Please design the front cover for the hollow crossbeam of a filling robot. It hides rails and belt while the carriage's arms run past its upper and lower edges.

Datum: the seat on the end blocks, mid-length and mid-height. The columns are 435 mm apart. Each end block is 74 mm high, centred on the middle, and has M3 threads 212 mm out, 23.5 mm up and down. The arms' inner faces pass 42.5 mm above and below the middle. In front, the head's plate passes 12 mm from the seat, and the side edges of the head's sheet cover pass 6 mm from it. Behind, a moving flag comes within 6 mm of the seat in the band 25 mm either side of the middle; beyond that band, 14 mm is free.

Someone will lean on it: allow 50 N at mid-length without touching the flag. Oil mist and wiping with alcohol are normal. We need 100 a year.

The cover is held only at its ends, 424 mm apart, so stiffness decides the section. A flat strip 83 x 3 mm would bend 50 x 424³ / (48 x 69 000 x 187) = 6.2 mm under the hand and touch the flag.

I add a rib along each edge, 2.5 mm wide and 6 mm deep, where there is 14 mm behind. That raises the second moment of area from 187 to about 820 mm⁴, and the bend falls to 1.4 mm. Ribs along the full length make it an extrusion, in 6063, sawn and drilled in a jig, then anodised against wiping.

At 83 mm high it clears the arms by 1 mm at each edge. At 434 mm long it has 0.5 mm to each column. The ribs clear the end blocks by 2 mm, and the face clears the edges of the head's cover by 3 mm. Two shallow V grooves run along the face, and the four 3.4 mm screw holes lie in them.

The model, in build123d:

```python
"""Beam cover, lying on its back: Z = 0 is the seat, Z points to the front, X runs along the beam and Y along the cover's height."""

import math
from functools import cache
from build123d import *

SPAN_HALF = 217.5
STRIP_HALF, STRIP_T, STRIP_GROOVE = 41.5, 3, 23.5
W_STRIP = 51
PITCH = {3: 0.5, 4: 0.7, 5: 0.8, 6: 1.0}
CLEARANCE = {3: 3.4, 4: 4.5, 5: 5.5, 6: 6.6}
COUNTERBORE = {3: 6.2, 4: 7.8, 5: 9.5, 6: 11}
RUN_OUT = {3: 1, 4: 1.5, 5: 1.6, 6: 2}
HEAD = {"ISO4762": {3: (5.5, 3, 2.5), 4: (7, 4, 3), 5: (8.5, 5, 4), 6: (10, 6, 5)},
        "ISO7380": {3: (5.7, 1.65, 2), 4: (7.6, 2.2, 2.5)},
        "ISO10642": {3: (6.72, 1.86, 2), 5: (11.2, 3.1, 3)}}
DRILL_POINT = 140
ORIGIN = Location()
CUT = Mode.SUBTRACT
WAY = {"+X": (1, 0, 0), "-X": (-1, 0, 0), "+Y": (0, 1, 0), "-Y": (0, -1, 0), "+Z": (0, 0, 1), "-Z": (0, 0, -1)}


def tan(degrees):
    return math.tan(math.radians(degrees))


def both(*values):
    return [sign * v for v in values for sign in (-1, 1)]


def grid(first, second):
    return [(a, b) for a in first for b in second]


def facing(way, point):
    """A place whose Z looks that way."""
    return Location(Plane(point, x_dir=(0, 1, 0) if way[1] == "X" else (1, 0, 0), z_dir=WAY[way]))


def on(way, level, points):
    """Places on the face that looks that way; points give the two other coordinates, in the order x, y, z."""
    k = "XYZ".index(way[1])
    return [facing(way, (*p[:k], level, *p[k:])) for p in points]


def prism(outline, z0, z1, at=(ORIGIN,), mode=Mode.ADD, taper=0):
    """An outline, extruded from z0 to z1 at each place."""
    faces = [place * Pos(0, 0, z0) * face for place in at for face in outline.faces()]
    extrude(faces, amount=z1 - z0, taper=taper, mode=mode)


def oblong(x0, x1, y0, y1, r=0):
    with BuildSketch() as s, Locations(((x0 + x1) / 2, (y0 + y1) / 2)):
        RectangleRounded(abs(x1 - x0), abs(y1 - y0), r) if r else Rectangle(abs(x1 - x0), abs(y1 - y0))
    return s.sketch


def hexagon(across_flats):
    with BuildSketch() as s:
        RegularPolygon(across_flats / 2, 6, major_radius=False)
    return s.sketch


def polygon(points, r=0):
    area = sum(a[0] * b[1] - a[1] * b[0] for a, b in zip(points, points[1:] + points[:1]))
    with BuildSketch() as s:
        Polygon(*(points if area > 0 else points[::-1]), align=None)
        if r:
            fillet(s.vertices(), r)
    return s.sketch


def turned(profile, at=(ORIGIN,), mode=Mode.ADD):
    """A closed profile of (diameter, z) points, revolved about Z at each place."""
    solid = Solid.revolve(Face(Wire.make_polygon([(d / 2, 0, z) for d, z in profile])), 360, Axis.Z)
    with Locations(*at):
        add(solid, mode=mode)


def pointed(d, z, angle=DRILL_POINT):
    """The end of a drilled hole whose full diameter stops at z."""
    return [(d, z), (0, z - d / 2 / tan(angle / 2))]


def tapped(at, d, depth, through=False):
    core = d - PITCH[d]
    end = [(0, -depth)] if through else [(core, -depth), *pointed(core, -depth - RUN_OUT[d])]
    turned([(0, 0), (d, 0), (d, -depth), *end], at, CUT)


class Screws:
    """A set of like screws. Each seat lies under a head, Z out of the work; grip is what the screw passes before its thread bites."""

    def __init__(self, standard, d, length, grip, seats):
        self.standard, self.d, self.length, self.grip, self.seats = standard, d, length, grip, seats
        self.bought = f"{standard} M{d}x{length}"

    def __len__(self):
        return len(self.seats)

    def places(self, piece=ORIGIN, down=0):
        return [piece.inverse() * seat * Pos(0, 0, -down) for seat in self.seats]

    def clear(self, piece=ORIGIN, sunk=0, reach=None):
        """Clearance holes in the piece that stands at that place, counterbored if the heads are sunk."""
        d, head, deep = CLEARANCE[self.d], HEAD[self.standard][self.d][0], reach or self.grip
        if self.standard == "ISO10642":
            mouth = [(0, 0), (head, 0), (d, (d - head) / 2)]
        else:
            mouth = [(0, sunk), (COUNTERBORE[self.d], sunk), (COUNTERBORE[self.d], 0), (d, 0)] if sunk else [(0, 0), (d, 0)]
        turned([*mouth, (d, -deep), (0, -deep)], self.places(piece), CUT)

    def tap(self, piece=ORIGIN, through=0):
        tapped(self.places(piece, self.grip), self.d, through or self.length - self.grip + RUN_OUT[self.d], bool(through))

    def copies(self, *frames):
        return [frame * seat * make_screw(self.standard, self.d, self.length) for frame in frames or (ORIGIN,) for seat in self.seats]


ENDS = (ORIGIN, Rot(0, 0, 180))
CAP, BUTTON, SUNK = "ISO4762", "ISO7380", "ISO10642"
STRIP_SCREWS = Screws(BUTTON, 3, 8, STRIP_T, on("+Z", W_STRIP + STRIP_T, grid([212], both(STRIP_GROOVE))))


@cache
def strip_section():
    with BuildSketch() as s:
        add(oblong(-STRIP_HALF, STRIP_HALF, 0, STRIP_T))
        for side in (-1, 1):
            add(oblong(side * (STRIP_HALF - 2.5), side * STRIP_HALF, -6, 0))
            v = side * STRIP_GROOVE
            add(polygon([(v - 0.7, STRIP_T), (v, STRIP_T - 0.5), (v + 0.7, STRIP_T)]), mode=CUT)
    return s.sketch


STRIP_L = 2 * SPAN_HALF - 1


@cache
def make_beam_cover():
    with BuildPart() as p:
        prism(strip_section(), -STRIP_L / 2, STRIP_L / 2, [facing("+X", (0, 0, 0))])
        for end in ENDS:
            STRIP_SCREWS.clear(end * Pos(0, 0, W_STRIP))
    return p.part


@cache
def make_screw(standard, d, length):
    head, high, key = HEAD[standard][d]
    shank = [(0, -length), (0.77 * d, -length), (d, 0.12 * d - length)]
    top = {CAP: [(d, 0), (head, 0), (head, 0.9 * high), (0.9 * head, high), (0, high)],
           BUTTON: [(d, 0), (head, 0), (head, 0.15 * high), (0.85 * head, 0.6 * high), (0.55 * head, high), (0, high)],
           SUNK: [(d, -high), (head, 0), (0, 0)]}[standard]
    with BuildPart() as p:
        turned(shank + top)
        prism(hexagon(key), top[-1][1], top[-1][1] - 0.55 * high, mode=CUT)
    return p.part


result = make_beam_cover()
```
